Lamp wiring and controls in the head of a laboratory bench are reached from above, through an opening 980 mm wide and 410 mm deep in a flat plastic roof 2,060 mm above the floor. The part closes that opening against dust and drips, and one person on a step must be able to lift it off. From the opening's middle, the roof has M5 tapped holes at ±168 and ±504 mm across, in two rows at ±219 mm; the roof's front edge lies 235 mm from the same point and must not be overhung, the only load is the part's own weight, dilute chemical fumes are about, and 20 are needed a year.

The hatch only has to cover a hole and come off easily, so it is a flat sheet without a frame. Polypropylene stands the fumes, and a router cuts the outline and holes in one go.

At 5 mm thick it weighs 1.036 x 0.466 x 0.005 m³ x 905 kg/m³ = 2.2 kg. A 10 mm sheet would double that, held overhead, and there is no load to justify it.

It measures 1,036 x 466 mm and laps the roof by 28 mm all round. The screws sit in the middle of that lap, 14 mm from either edge. At the front the lap stops 2 mm short of the roof's edge.

Eight holes of 6.6 mm give the M5 screws 0.8 mm of play each way, so all of them start even if the two patterns differ a little. The corners are rounded to 10 mm.

The part in FreeCAD (millimetres):

```python
"""Roof hatch."""

import FreeCAD as App
import Part
from FreeCAD import Vector

WALL = 10  # radius of the hatch's corners
THIN = 5  # thickness of the hatch's sheet
HATCH = (-490, 490, 350, 760)
COVER_LAP = 28
CLEAR = {3: 3.4, 4: 4.5, 5: 5.5, 6: 6.6, 8: 9, 10: 11}  # clearance holes


def middle(span):
    return (span[0] + span[1]) / 2, (span[2] + span[3]) / 2


def extent(span):
    return span[1] - span[0], span[3] - span[2]


def grown(span, by):
    return span[0] - by, span[1] + by, span[2] - by, span[3] + by


def own(span):
    """The placement in which a panel, drawn in the cabinet's coordinates, lies about its own middle."""
    u, v = middle(span)
    return App.Placement(Vector(-u, -v, 0), App.Rotation())


def cover_screws(opening, across, up):
    u0, u1, v0, v1 = grown(opening, COVER_LAP / 2)
    return [(u0 + (u1 - u0) * i / (across - 1), v0 + (v1 - v0) * j / (up - 1)) for i in range(across) for j in range(up) if i in (0, across - 1) or j in (0, up - 1)]


def panel(span, radius, thickness):
    box = Part.makeBox(*extent(span), thickness, Vector(span[0], span[2], 0))
    corners = [e for e in box.Edges if e.BoundBox.ZLength > thickness / 2]
    return box.makeFillet(radius, corners)


def holes(places, d, depth):
    return [Part.makeCylinder(d / 2, depth + 2, Vector(x, y, -1)) for x, y in places]


opening = HATCH
across = 4
up = 2

lid = panel(grown(opening, COVER_LAP), WALL, THIN)
lid = lid.cut(holes(cover_screws(opening, across, up), CLEAR[6], THIN))

result = lid.transformed(own(opening).toMatrix())
Part.show(result)
```
